- Carries a nylon drag chain that lies on its side and follows the load port's docking stage.
- Datum: inner face of the right side frame, at the chain's mid-height, level with its fixed end pin.
- The links reach 24.5 mm below the datum, the line clamp at the moving end 25 mm.
- Undocked, the chain's bend reaches 118 mm forward. Its moving run lies 100.5 to 118.5 mm out from the frame and travels 70 mm.
- The side frame ends 55 mm forward of the datum; the chain runs on past it.
- Room: the moving end's bracket passes 119 mm out and hangs lower than the links. The fixed line clamp starts 11 mm behind the datum. The deck's floor lies 48 mm below it.
- Load: ten links of 6 g, four air tubes and two cables.
- 80,000 dockings a year, there and back, in a clean room.
- 300 a year.

The chain needs a smooth floor that goes on where the side frame stops. An angle laser-cut and bent from 1.5 mm stainless 304 gives that, and bare stainless has no coating for the links to rub off.

The top lies 27.5 mm below the datum: 3 mm under the links and 2.5 mm under the moving clamp. It is 116 mm wide, which leaves 3 mm to the moving bracket and still lies under 15.5 of the moving run's 18 mm. Forward it reaches 125 mm, 7 mm past the bend.

The 2.5 mm under the moving clamp allows for the bend. A bend 1° open lifts the free edge 2 mm, and the clamp, which comes back over the shelf's rear end at each undocking, still clears it by 0.5 mm. A gap of 0.5 mm would be 1.5 mm short with such a bend, and the clamp would strike the shelf.

The 18 mm leg points down, so its two M4 screws, 10 mm below the top, stay out of the chain's way. It ends 2.5 mm above the deck's floor. Both screws sit on the frame, 34 mm apart. The leg runs the full 133 mm, because the front 70 mm hang free and need it as a rib. The two free corners are rounded to 5 mm.

The model, in OpenSCAD:

```openscad
// Chain shelf. The origin lies on the side frame's inner face, level with the shelf's top:
// 290 mm behind the brief's datum and 27.5 mm below it. -X points out from the frame, -Y forward.

$fn = 96;
eps = 0.01;

CLEAR_M4 = 4.5;

COVER_T = 1.5;
GLIDE_W = 116;
GLIDE_Y = [-415, -282];
GLIDE_LEG = 18;
GLIDE_SCREWS = [for (y = [-324, -290]) [0, y, -10]];  // their height sets the top 2.5 mm under the moving clamp
CORNER_R = 5;

function arc(c, r, from, to, n = 24) =
    [for (i = [0 : n]) let (a = from + (to - from) * i / n) c + r * [cos(a), sin(a)]];

// The section of a bent sheet, with its outside corner at the origin; r is the inside radius.
module folded(leg, width, t, r) {
    c = [-r - t, -r - t];
    polygon(concat(
        [[0, -leg]],
        arc(c, r + t, 0, 90),
        [[-width, 0], [-width, -t]],
        arc(c, r, 90, 0),
        [[-t, -leg]]
    ));
}

// The waste outside a rounded corner that lies at the origin.
module corner_waste(r, t) {
    translate([0, 0, -t - eps])
        linear_extrude(t + 2 * eps)
            difference() {
                translate([-eps, -eps]) square(r + eps);
                translate([r, r]) circle(r);
            }
}

difference() {
    translate([0, GLIDE_Y[1], 0])
        rotate([90, 0, 0])
            linear_extrude(GLIDE_Y[1] - GLIDE_Y[0])
                folded(GLIDE_LEG, GLIDE_W, COVER_T, COVER_T);

    translate([-GLIDE_W, GLIDE_Y[0], 0])
        corner_waste(CORNER_R, COVER_T);
    translate([-GLIDE_W, GLIDE_Y[1], 0])
        mirror([0, 1, 0])
            corner_waste(CORNER_R, COVER_T);

    for (p = GLIDE_SCREWS)
        translate(p - [COVER_T + eps, 0, 0])
            rotate([0, 90, 0])
                cylinder(d = CLEAR_M4, h = COVER_T + 2 * eps);
}
```
